Needed 100,000 times a year, this piece fixes the outer end of a window regulator's guide rail to a car's inner door panel. The rail's back, 1.2 mm galvanised strip, must stay 5 mm behind the panel's rear face; the panel has an upright slot for an M6 thread, along which the fitter moves the rail before tightening an M6 nut from the cabin side to 10 Nm. The rail pushes sideways with up to 310 N, and the door is wet inside.

Tightening is the hard load, not the rail. With a nut factor of 0.2, 10 Nm pulls about 10 / (0.2 x 0.006) = 8.3 kN.

A 12 mm collar, 5 mm high, sets the distance to the panel and gives the nut something solid to clamp against. A 9 mm collar would be too narrow for that: beside a 6.6 mm slot it would bear on two slivers, 10.1 mm² together, and 8,300 N / 10.1 mm² = 820 MPa crushes a thin mild steel panel, so the clamping force would fade. The 12 mm collar bears on 38 mm², at 220 MPa, which is below the 270 MPa tensile strength of even soft panel sheet. A plain nut would crush the panel from the cabin side, so I ask the door's designer for a flanged M6 nut, with a bearing face at least 12 mm across, as on ISO 4161. Above the collar a 4.7 mm undercut, 1.5 mm long, gives the thread rolls room to run out, so the nut can run down until it grips the thin panel. The undercut is the weakest section: 8,300 N / 17.3 mm² = 480 MPa. About half the torque, 5 Nm, also twists it: 12 x 5,000 / (π x 4.7³) = 184 MPa of shear, taken as even over the section. Together they make √(480² + 3 x 184²) = 580 MPa. That calls for class 8.8, with a yield of 640 MPa, and leaves 10% to spare.

I head the stud from 23MnB4, turn the undercut, roll the thread, harden and temper it to 27 HRC, and zinc plate it. This boron steel reaches the class with little carbon, so the collar's end, with a ring raised on it to land within the 11 mm flat of the rail's back, can still be projection welded to the rail. The thread ends 17 mm from the rail, with a small point to start the nut.

The model, in CadQuery:

```python
"""Rail stud, drawn as welded, with its ring melted down. z = 0 is on the rail's back, and the thread points to the cabin."""

import cadquery as cq

PLATE_T = 2
RIM_Z = 8
NUT_H = 3
SEAT_Z = RIM_Z + PLATE_T + NUT_H  # level of the door panel's rear face in the regulator, where the rail's back lies at RIM_Z
STUD_D = 6
COLLAR_D = 12  # wide enough not to crush the thin door panel beside its slot
THREAD_L, UNDERCUT_D, UNDERCUT_L = 12, 4.7, 1.5  # the undercut lets the door's nut run down to the rail stud's collar


def turned(profile):
    """A solid of revolution from (radius, z) points."""
    return (
        cq.Workplane("XZ")
        .polyline([(0, profile[0][1]), *profile, (0, profile[-1][1])])
        .close()
        .revolve(360, (0, 0, 0), (0, 1, 0))
    )


COLLAR_H, ROLL_R = SEAT_Z - RIM_Z, (STUD_D - 0.65) / 2
STUD_TIP = COLLAR_H + THREAD_L
COLLAR = [(COLLAR_D / 2, 0), (COLLAR_D / 2, COLLAR_H)]

undercut = [(UNDERCUT_D / 2, COLLAR_H), (UNDERCUT_D / 2, COLLAR_H + UNDERCUT_L)]

result = turned([*COLLAR, *undercut, (STUD_D / 2, COLLAR_H + UNDERCUT_L), (STUD_D / 2, STUD_TIP - 0.4), (ROLL_R, STUD_TIP)])  # M6
```
